Customers bolt their grippers to this piece, the last one of a six-axis arm, and change them often. Its tool side must follow ISO 9409-1-31.5-4-M5: 40 h8 rim, 20 H7 recess, four M5 on a 31.5 mm circle, and a 5 H7 pin hole on that circle. Tool pilots are up to 3 mm long.

Datum: the tool face, z outward. The reducer's output is a 24 mm disc with its face at z = -10. It has four M3 threads on a 13 mm circle and a hole for a 3 mm clocking pin at 8 mm radius, 45° between two threads; the pin is pressed into this piece and slides into the reducer. The reducer's case stands still behind this piece, with its face at z = -13. Around it, screw heads in the wrist reach z = -10 and come in to 20.75 mm radius. Peak torque is 6.6 N m about the axis and 19 N m tilting. Coolant gets here. Make 400 a year.

The standard fixes the front and the reducer fixes the back; what remains is material and depth. I take C45, because the M5 threads see every tool change. It is turned in two chuckings, then drilled, reamed and tapped on the mill, and blackened.

The disc is 40 mm across and 11 mm thick. Its rim passes the wrist's screw heads with 0.75 mm to spare, and its back runs 2 mm clear of the reducer's case. The M5 threads go right through, so a tool screw may reach 11 mm in at most: at 13 mm it would jam on the case. A 24 mm recess, 1 mm deep, centres it on the reducer.

The front recess is 7 mm deep. The M3 heads take 3 mm and the tool's pilot 3 mm, which leaves 1 mm between them. The web under the heads is 3 mm thick.

At 6.6 N m each M3 takes 6.6/(0.0065 × 4) = 254 N. Tightened to 2.1 kN it holds 315 N at a friction of 0.15. That margin is small, so these screws must be torqued.

The model, in CadQuery:

```python
"""Tool flange."""

import math
import cadquery as cq

DOWEL = (3, 8)
CLEAR = {3: 3.4}

start, top = -11, 0
edge = 0.3
seat = -7

outer = [(20 - edge, start), (20, start + edge), (20, top - edge), (20 - edge, top)]
bore = [
    (12 + edge, start), (12, start + edge), (12, -10),
    (2.5 + edge, -10), (2.5, -10 + edge), (2.5, seat - edge), (2.5 + edge, seat),
    (10, seat), (10, top - edge), (10 + edge, top),
]
output_dowel = (8 * math.cos(math.radians(45)), -8 * math.sin(math.radians(45)))

part = (
    cq.Workplane("XZ")
    .polyline(outer + bore[::-1])
    .close()
    .revolve(360, (0, 0, 0), (0, 1, 0))
)

# tool
part = (
    part.copyWorkplane(cq.Workplane("XY"))
    .polarArray(31.5 / 2, 45, 360, 4)
    .hole(5, 11)
)

# dowel
part = (
    part.copyWorkplane(cq.Workplane("XY"))
    .pushPoints([(15.75, 0)])
    .hole(5, 11)
)

# output
part = (
    part.copyWorkplane(cq.Workplane("XY", origin=(0, 0, seat)))
    .polarArray(13 / 2, 0, 360, 4)
    .hole(CLEAR[3], 3)
)

# output dowel
part = (
    part.copyWorkplane(cq.Workplane("XY", origin=(0, 0, seat)))
    .pushPoints([output_dowel])
    .hole(DOWEL[0], 3)
)

result = part
```
